Please design the piece that carries a small mirror under the path of a placement head. A fixed camera looks along the line at 15 degrees below horizontal; the mirror must turn its view straight up.

Datum is the middle of the mirror's reflecting face. The mirror is glass, 36 x 24 x 2 mm, silvered on its front, with its 24 mm side square to the mounting plate. The plate's face is vertical, parallel to the line of sight and 12 mm behind it. It has two countersunk M3 holes 14 mm below the datum, one directly under it and one 13 mm further from the camera; their screws stand 4 mm out of the plate. The plate ends 22 mm below the datum. In front of it, 30 mm of depth is free.

The piece carries only the mirror, but the angle must stay put for years beside moving gantries. Quantity: 400 a year.

To turn a ray that falls at 15 degrees straight up, the mirror must lie at (90 - 15)/2 = 37.5 degrees to the horizontal. I make that angle a milled face on a solid block, so there is nothing to adjust or to slip.

The sloping face is 36 mm long and 24 mm wide, the mirror's own size, and lies 2 mm behind the datum for the glass. The mirror is glued to it over its whole back. The block is about 33 mm long and 29 mm high, and ends 20 mm below the datum, within the plate.

Two M3 threads, 9 mm deep, enter from the back. The screws engage by 4 mm, ample for 42 g of block and 4 g of glass. Aluminium 6061 plate mills in two set-ups, and black anodising keeps stray reflections down.

The part in build123d (millimetres):

```python
"""Mirror holder. The datum, the middle of the mirror's reflecting face, lies at (0, -18, 860); z is up, the plate's face is y = -6, and the camera lies toward -x."""

import math
from build123d import *

BACK = (0, 1, 0)
FRONT = (0, -1, 0)
UP = (0, 0, 1)
SIDES = (-1, 1)
CUT = Mode.SUBTRACT
CAMERA = 24
MIRROR_Z = 860
MIRROR = (36, CAMERA, 2)
VIEW_TILT, VIEW_REACH = 15, 94  # from the mirror to the camera's middle
VISION_Z = (838, 902)
VISION_T = 6
MIRROR_BOLTS = [(x, 846) for x in (0, 13)]


def bosses(d, length, points, way, mode=Mode.ADD):
    with Locations(*[Plane(p, z_dir=way) for p in points]):
        Cylinder(d / 2, length, align=(Align.CENTER, Align.CENTER, Align.MIN), mode=mode)


def holes(d, depth, points, way):
    bosses(d, depth, points, way, CUT)


def prism(corners, plane, amount, mode=Mode.ADD):
    """An outline, drawn along the plane's normal; a corner's third number is its radius."""
    with BuildSketch(plane) as outline:
        Polygon(*[c[:2] for c in corners], align=None)
        for corner in corners:
            if len(corner) > 2 and corner[2]:
                fillet(outline.vertices().sort_by_distance((*corner[:2], 0))[0], corner[2])
    extrude(outline.sketch, amount, dir=plane.z_dir, mode=mode)


def at_y(y):
    """Drawn in x and z; its normal points to the front."""
    return Plane.XZ.offset(-y)


def on(plane, points, height=0):
    return [tuple(plane.from_local_coords((*p, height))) for p in points]


def part_camera_plane():
    """At the camera's middle; z runs along its line of sight, and x toward its bracket."""
    sight = Vector(math.cos(math.radians(VIEW_TILT)), 0, -math.sin(math.radians(VIEW_TILT)))
    return Plane(Vector(0, -VISION_T - CAMERA / 2, MIRROR_Z) - sight * VIEW_REACH, x_dir=BACK, z_dir=sight)


def mirror_plane():
    """At the mirror's back; its face turns the line of sight straight up."""
    normal = (Vector(UP) - part_camera_plane().z_dir).normalized()
    return Plane((0, -VISION_T - CAMERA / 2, MIRROR_Z), x_dir=Vector(BACK).cross(normal), z_dir=normal).offset(-MIRROR[2])


(left, _, foot), (right, _, top) = on(mirror_plane(), [(s * MIRROR[0] / 2, 0) for s in SIDES])
low, back = VISION_Z[0] + 2, MIRROR_BOLTS[1][0] + 7
with BuildPart() as holder:
    prism([(left, low), (back, low), (back, top), (right, top), (left, foot)], at_y(-VISION_T), MIRROR[1])
    holes(3, 9, [(x, -VISION_T, z) for x, z in MIRROR_BOLTS], FRONT)

result = holder.part
```
